This part carries four razor blades under a robotic mower. Heights are above the plane in which the blades swing.

- Hub: a flat seat at 15.5 mm, 40 mm across, with a 16 mm pilot 2.5 mm long below it. Three M4 threads lie on a radius of 14.5 mm. The screw in the shaft's end reaches down to 9 mm.
- Blades: 18 mm wide, reaching 28 mm from their pivots, which lie on a radius of 112 mm. Each must fold right back under the disc when it hits a stone.
- Each pivot is an M4 shoulder screw from below. Its thread ends at 9.2 mm, and the owner changes it many times.
- Speed 3000 rpm; each blade pulls outwards with about 30 N.
- The guard above leaves 14 mm over the outer part, and 147 mm of radius.
- Low inertia, as it must stop fast.
- Wet grass, stones; 8,000 a year.

Low inertia and blows from stones point to a tough plastic, so I mould the disc in PA6-GF30 with a wall of 2.5 mm from hub to rim.

It is a shallow dish, 240 mm across. The middle lies 10 mm higher than the rim, which lifts the hub's screw heads clear of the grass. A folded blade reaches in to a radius of 84 mm, so the underside is flat from 78 mm outwards, at 3 mm above the blades. The rim at 120 mm just covers the pivots and leaves 20 mm of each blade free to cut.

Plastic threads would not last through many blade changes. Each pivot therefore has a boss with a 5.6 mm hole right through for a headed brass insert, which hangs on the boss's top. The boss ends 0.2 mm above the insert's lower end, so the screw's shoulder tightens on brass and cannot crush the plastic.

The model, in CadQuery:

```python
"""Blade disc."""

import math
import cadquery as cq


def tan(degrees):
    return math.tan(math.radians(degrees))


def polar(radius, degrees):
    return radius * math.cos(math.radians(degrees)), radius * math.sin(math.radians(degrees))


CLEAR = 4.5
INSERT = 8
DISC_R, DISC_SEAT, DISC_WALL, DISC_RIM = 120, 15.5, 2.5, 3
BLADE_HUB_PILOT = 16
DISC_SCREWS = [polar(14.5, 60 + 120 * k) for k in range(3)]
BLADES = 4
BLADE_R = 112
BLADE_SHOULDER = 1.2
BLADE_SCREW_END = BLADE_SHOULDER + INSERT
BLADE_NUT_D = 5.6
BLADE_NUT_HEAD = 0.8
BLADE_NUT_PROUD = 0.2


def peg(d, wide, narrow, at=(0, 0), draft=0.5):
    """A round boss or core pin, d across at height wide."""
    length = abs(narrow - wide)
    direction = cq.Vector(0, 0, math.copysign(1, narrow - wide))
    return cq.Solid.makeCone(d / 2, d / 2 - length * tan(draft), length, cq.Vector(*at, wide), direction)


def bores(d, places, z0, z1):
    return cq.Workplane("XY", origin=(0, 0, z0)).pushPoints(places).circle(d / 2).extrude(z1 - z0)


DISC_UNDER = [(BLADE_HUB_PILOT / 2 + 0.1, DISC_SEAT - DISC_WALL), (32, DISC_SEAT - DISC_WALL), (78, DISC_RIM), (DISC_R, DISC_RIM)]
PIVOTS = [polar(BLADE_R, 360 * k / BLADES) for k in range(BLADES)]

foot, top = BLADE_SHOULDER + BLADE_NUT_PROUD, BLADE_SCREW_END - BLADE_NUT_HEAD
disc = (
    cq.Workplane("XZ")
    .polyline(DISC_UNDER + [(r - 0.1 * (r == DISC_R), z + DISC_WALL) for r, z in DISC_UNDER[::-1]])
    .close()
    .revolve(360, (0, 0), (0, 1))
)
for at in PIVOTS:
    disc = disc.union(cq.Workplane(obj=peg(12.4, DISC_RIM + 1, foot, at, 5)))
    disc = disc.union(cq.Workplane(obj=peg(11.6, DISC_RIM + 1, top, at, 2)))
disc = disc.cut(bores(BLADE_NUT_D, PIVOTS, foot, top))  # the insert hangs on its head
disc = disc.cut(bores(CLEAR, DISC_SCREWS, DISC_SEAT - DISC_WALL, DISC_SEAT))

result = disc
```
